Every loader must show its rating, load limit and warnings at an easily read height on the left column, for as long as the machine lives. The text needs a clear field of at least 180 × 180 mm. The column's front is flat, 270 mm wide, and of 6.35 mm steel. It has four holes of 4.1 mm at the corners of a rectangle 206 mm wide and 214 mm high; the back of the wall can't be reached once the column is welded.

Expect coolant mist and wiping with solvent. The information must not be removable with ordinary hand tools. Forty a year.

The back is closed off, and screws could be undone, so blind rivets of 4 mm fit both conditions. A common grip range is 6.5 to 8.5 mm. With the wall's 6.35 mm, a sheet of 1.52 mm makes 7.87 mm, which lies inside it.

I choose 5052 aluminium. It doesn't rust where wiping wears the paint through, and it goes with aluminium rivets. The laser cuts outline and holes in one go, which suits forty a year.

The plate is 226 × 234 mm, 10 mm beyond the rivets' centres on each side, and leaves 22 mm of column bare to its left and right. The holes are 4.2 mm. Between rivet heads of 8.4 mm, a field of about 197 × 205 mm remains for text. Corners are rounded to 4 mm so that they don't catch a sleeve or a cloth.

Text that is only printed or painted on would wear off with the wiping. Rating, load limit and warnings are therefore engraved 0.3 mm deep into the aluminium. They stay readable where the paint is gone, and 1.22 mm of metal is left under them. A fine cutter mills them after painting, so that they show bright in the dark paint.

The eight lines lie within 180 × 180 mm, in capitals about 10 mm high. They give the supply of 400 V three-phase and 8 kVA, and the load limit of 100 kg, in which the gripper counts. The warnings are to keep clear of the arm, and to lock the power off and bolt the arm before any work.

The model, in build123d:

```python
"""Data plate."""

from build123d import *

T_COVER = 1.52
DATA_PLATE = (226, 234)
EDGE_BREAK = 0.2
ENGRAVING, LETTER_SIZE, LINE_PITCH = 0.3, 14, 22  # milled after painting; capitals are about 10 high
LINES = ("400 V 3-PHASE 8 kVA", "LOAD LIMIT 100 kg", "GRIPPER INCLUDED", "WARNING", "KEEP CLEAR OF ARM", "BEFORE ANY WORK", "LOCK POWER OFF", "AND BOLT THE ARM")
HIGH = (Align.CENTER, Align.CENTER, Align.MAX)
Z = Vector(0, 0, 1)


def grid(dx, dy, z=0):
    return [Pos(i * dx / 2, j * dy / 2, z) for i in (-1, 1) for j in (-1, 1)]


RIVET_HOLES = grid(DATA_PLATE[0] - 20, DATA_PLATE[1] - 20, T_COVER)


def drill(patterns):
    """Cuts the holes in the part that is being built."""
    for holes in patterns:
        with Locations(*holes.mouths):
            Cylinder(holes.d / 2, holes.thread or holes.depth, align=HIGH, mode=Mode.SUBTRACT)
            if holes.thread:
                Cylinder((holes.d - holes.pitch) / 2, holes.depth, align=HIGH, mode=Mode.SUBTRACT)
            if holes.bore:
                Cylinder(holes.bore[0] / 2, holes.bore[1], align=HIGH, mode=Mode.SUBTRACT)
            if holes.sink:
                Cone(holes.d / 2, holes.sink / 2, (holes.sink - holes.d) / 2, align=HIGH, mode=Mode.SUBTRACT)


def pierce(mouths, d):
    """Cuts round holes in the sketch that is being drawn."""
    for mouth in mouths:
        with Locations((mouth.position.X, mouth.position.Y)):
            Circle(d / 2, mode=Mode.SUBTRACT)


def cover_blank(size, radius, mouths, d):
    with BuildSketch() as blank:
        RectangleRounded(*size, radius)
        pierce(mouths, d)
    return blank.sketch


def data_plate_blank():
    return cover_blank(DATA_PLATE, 4, RIVET_HOLES, 4.2)


blank = data_plate_blank()
thickness = T_COVER
holes = ()

with BuildPart() as part:
    extrude(blank, amount=thickness, dir=Z)
    chamfer([edge for edge in part.faces().filter_by(Axis.Z).edges() if not edge.is_closed], EDGE_BREAK)
    with BuildSketch(Plane.XY.offset(thickness)):
        for k, line in enumerate(LINES):
            with Locations((0, ((len(LINES) - 1) / 2 - k) * LINE_PITCH)):
                Text(line, LETTER_SIZE)
    extrude(amount=-ENGRAVING, mode=Mode.SUBTRACT)
    drill(holes)

result = part.part
```
